This plate closes the left hip joint of a child's exoskeleton on the side toward the child. From the hip axis, with u backward and v upward in mm, it lies on a block with M4 threads at (28, 55), (30, 39), (83, 55), (83, 22) and (52, -11.5), 4 mm dowels at (29, 47) and (81, 0), and M2 threads on a 40.25 mm radius at 112° and 148°. The thigh turns behind it from 100° forward to 20° back. A 5 mm pin on the thigh, 34 mm from the axis and directly below it when the leg is straight, stands 2.8 mm past the block's face and must be stopped 2° beyond each end, with up to 765 N. An angle sensor with a 12 mm nose and M2.5 screws at v = ±9.5 sits on the child's side. No finger may reach the pin. Thirty are needed a year.

The pin needs a track and the child needs a closed wall, so the track is a blind groove. It is 5.6 mm wide and 3.2 mm deep on a 34 mm radius, in a plate 4.76 mm thick. The pin clears its floor by 0.4 mm, and 1.56 mm of metal stays on the child's side. The groove sweeps 123°, which is the 120° of travel and 1.5° at each end. The pin has 0.3 mm of play at each end, which is 0.5° at 34 mm, so it stops 2° beyond the travel. A groove with the full 2° at each end would stop it only at 2.5°.

At the stop, 765 N on 5 × 2.8 mm is 55 MPa, which 7075-T6 bears without denting. Two close dowel holes take the sideways force, so the screws do not have to.

Other pockets of the same depth lighten the plate round the axis and below it. A full-thickness island of 14 mm radius stays in the middle, to give the sensor's M2.5 screws their thread round a 12.2 mm bore. A window opens the rear part, where only the rim carries screws. Laser cutting could make the outline but not the blind groove, so the plate is milled.

CAD program (build123d, mm):

```python
"""Left hip inner plate. z from the face that lies on the block. The stop pin's groove is blind, so that no finger gets into it."""

from math import cos, radians, sin
from build123d import *

PLATE = 4.76
SLIP = 0.02  # play of the dowels, added to their holes
CLEARANCE = {2: 2.4, 2.5: 2.9, 3: 3.4, 4: 4.5, 5: 5.5}
HIP_FLEXION = (-20, 100)
OVERRUN = 1.5  # degrees from each end of the range to the end of the groove's centre line; the pin's play adds 0.5
DOWEL_D = 4
STOP_D, STOP_R = 5, 34
STOP_GROOVE = 3.2
ENCODER_NOSE = 12
ENCODER_SCREWS = 19
HOOD_IN = 38.5
HOOD_OUT = 42
TOWER_FRONT, TOWER_REAR, TOWER_TOP, TOWER_LOW = 22, 88, 61, -17
HIP_PLATE_R, HIP_TAIL = 44, -76
HIP_SCREWS = [(28, 55), (30, 39), (83, 55), (83, 22), (52, -11.5)]
HIP_DOWELS = [(29, 47), (81, 0)]
HOOD_SCREWS = (112, 148, 180)
UP, DOWN = (0, 0, 1), (0, 0, -1)
LOW = (Align.CENTER, Align.CENTER, Align.MIN)


def on(way, *points):
    """Places whose z points out of a face."""
    return [Plane(point, z_dir=way).location for point in points]


def level(points, z, way=UP):
    return on(way, *[(u, v, z) for u, v in points])


def moved(places, along):
    return [place * Pos(0, 0, along) for place in places]


def holes(places, d, depth, lead=0.0):
    with Locations(*moved(places, -depth / 2)):
        Hole(d / 2, depth / 2)
    if lead:
        with Locations(*moved(places, -lead)):
            Cone(d / 2, d / 2 + lead, lead, align=LOW, mode=Mode.SUBTRACT)


def outline(*corners):
    """A polygon; a corner (u, v, r) is rounded."""
    with BuildSketch() as sketch:
        Polygon(*[corner[:2] for corner in corners], align=None)
        for u, v, *r in corners:
            if r:
                fillet(sketch.vertices().sort_by_distance((u, v, 0))[0], r[0])
    return sketch.sketch


def arc_slot(radius, start, sweep, width):
    with BuildSketch() as slot:
        with BuildLine(mode=Mode.PRIVATE) as track:
            CenterArc((0, 0), radius, start, sweep)
        SlotArc(track.line.edge(), width)
    return slot.sketch


def handed(side):
    if side < 0:
        mirror(about=Plane.YZ, mode=Mode.REPLACE)


def polar(radius, angle):
    return radius * cos(radians(angle)), radius * sin(radians(angle))


ENCODER_HOLES = [(0, -ENCODER_SCREWS / 2), (0, ENCODER_SCREWS / 2)]
HOOD_HOLES = [polar((HOOD_IN + HOOD_OUT) / 2, angle) for angle in HOOD_SCREWS]  # this plate leaves out the last one


def hip_outline():
    with BuildSketch() as plate:
        add(outline((TOWER_FRONT - 2, TOWER_TOP, 5), (TOWER_FRONT - 2, HIP_PLATE_R, 6), (-HIP_PLATE_R, HIP_PLATE_R, HIP_PLATE_R), (-HIP_PLATE_R, -18, 40), (-22, HIP_TAIL, 14),
                    (16, HIP_TAIL, 14), (44, TOWER_LOW - 3, 12), (TOWER_REAR, TOWER_LOW, 3), (TOWER_REAR, TOWER_TOP, 3)))
        add(outline((47, -3, 6), (75, -3, 6), (75, 52, 6), (38, 52, 6), (40, 30, 10)), mode=Mode.SUBTRACT)
    return plate.sketch


def stop_slot(start, end):
    """The track of a stop pin, from one hard stop to the other."""
    return arc_slot(STOP_R, start, end - start, STOP_D + 0.6)


side = 1

with BuildPart() as plate:
    extrude(hip_outline(), PLATE, dir=DOWN)
    with BuildSketch():
        Circle(27.5)
        add(arc_slot(25, -35, 170, 22))
        Circle(14, mode=Mode.SUBTRACT)
        add(outline((-30, -41, 4), (28, -41, 4), (14, -71, 10), (-19, -71, 10)))
        add(stop_slot(270 - HIP_FLEXION[1] - OVERRUN, 270 - HIP_FLEXION[0] + OVERRUN))
    extrude(amount=-STOP_GROOVE, mode=Mode.SUBTRACT)
    holes(level(HIP_SCREWS, 0), CLEARANCE[4], PLATE)
    holes(level(HOOD_HOLES[:-1], 0), CLEARANCE[2], PLATE)
    holes(level(HIP_DOWELS, 0), DOWEL_D + SLIP, PLATE, 0.3)
    holes(level([(0, 0)], 0), ENCODER_NOSE + 0.2, PLATE)
    holes(level(ENCODER_HOLES, 0), 2.5, PLATE)
    handed(side)

result = plate.part
```
